Along the top of an 808 mm long table runs a slot 21 mm wide, through which a moving carriage is supported. A flexible strip must close it, held down by magnetic tape 3 mm wide along both edges of the slot. The carriage, 200 mm long, lifts the strip by 8.5 mm and lets it pass through a way 31 mm wide. Felts press it down again from 37.5 mm beyond each carriage face, so it must lie flat by there. At each end it fits over a 2 mm pin, the pins being 800.5 mm apart, and under a clamp whose M3 screws are 33 mm apart, one on each side of the strip. The carriage travels 450 mm at up to 3 m/s for two shifts a day in a dry workshop. We need 800 strips a year.

The strip must bend at every stroke and stick to magnets, which points to hard-rolled 301 spring steel.

Thickness and bend radius decide its life. At 0.1 mm and a 38 mm radius the stress is 190,000 × 0.1 / (2 × 38) = 250 MPa, moderate for hard strip. With a 20° slope between the bends, the 8.5 mm rise takes about 37 mm. It begins 1 mm inside the carriage and ends 36 mm beyond its face, just before the felt.

The width is 29.5 mm. That covers the slot and both tapes, and passes between the clamp screws with 0.25 mm to spare on each side.

It is cut flat, and its edges are dressed because cracks would start there. The carriage makes the wave, which needs about 2.5 mm of extra length. One end has a 2.2 mm round hole. The other has a slot with 1.6 mm of take-up, so the slack can be pulled out before clamping.

The model, in CadQuery:

```python
"""Seal strip. A flat spring strip, drawn as fitted, with the wave that the carriage bends into it.

The carriage stands 22 mm from mid-travel, toward -x. The strip's flat runs lie on z = 55.
Cut flat, it is 810.5 mm long, with 803 mm between the centres of hole and slot.
"""

import math
import cadquery as cq

SLIP = 0.2

CARRIAGE_AT = -22
BASE_L = 780
BASE_H = 55
STRIP_W = 29.5
STRIP_T = 0.1
RISE_R, RISE_ANGLE, RISE_FROM = 38, 20, 99  # the strip's wave through the carriage bends it to 250 MPa, half its fatigue limit
CLAMP_W = 7.5
PIN_D = 2
TAKE_UP = 1.6  # a slot at the far end lets the slack be pulled out before the strip is clamped
END_T = 14
LENGTH = BASE_L + 2 * END_T
CLAMP_X = LENGTH / 2 - CLAMP_W / 2
SLOT_Z = (63, 65.3)
PAD_T = 0.5
STRIP_HIGH = SLOT_Z[0] + PAD_T

RISE = math.radians(RISE_ANGLE)
RISE_SLOPE = (STRIP_HIGH - BASE_H - (2 * RISE_R + STRIP_T) * (1 - math.cos(RISE))) / math.sin(RISE)
RISE_TO = RISE_FROM + (2 * RISE_R + STRIP_T) * math.sin(RISE) + RISE_SLOPE * math.cos(RISE)


def below(t):
    """Everything below the wave that runs t above the strip's underside."""
    low, high = BASE_H + t, STRIP_HIGH + t
    crest, foot = RISE_R + t, RISE_R + STRIP_T - t
    fall = [
        (RISE_FROM, high),
        (RISE_FROM + crest * math.sin(RISE), high - crest * (1 - math.cos(RISE))),
        (RISE_TO - foot * math.sin(RISE), low + foot * (1 - math.cos(RISE))),
        (RISE_TO, low),
    ]
    wave = [(CARRIAGE_AT - x, z) for x, z in reversed(fall)] + [(CARRIAGE_AT + x, z) for x, z in fall]

    profile = cq.Workplane("XZ").moveTo(-LENGTH / 2, 0).lineTo(-LENGTH / 2, low)
    for start, end in zip(wave[::2], wave[1::2]):
        profile = profile.lineTo(*start).tangentArcPoint(end, relative=False)
    return (
        profile.lineTo(LENGTH / 2, low)
        .lineTo(LENGTH / 2, 0)
        .close()
        .extrude(STRIP_W / 2, both=True)
    )


strip_eyes = (
    cq.Workplane("XY", origin=(0, 0, BASE_H))
    .pushPoints([(-CLAMP_X, 0)])
    .circle((PIN_D + SLIP) / 2)
    .pushPoints([(CLAMP_X, 0)])
    .slot2D(TAKE_UP + PIN_D + SLIP, PIN_D + SLIP)
    .extrude(1, both=True)
)

strip = below(STRIP_T).cut(below(0)).cut(strip_eyes)

result = strip
```
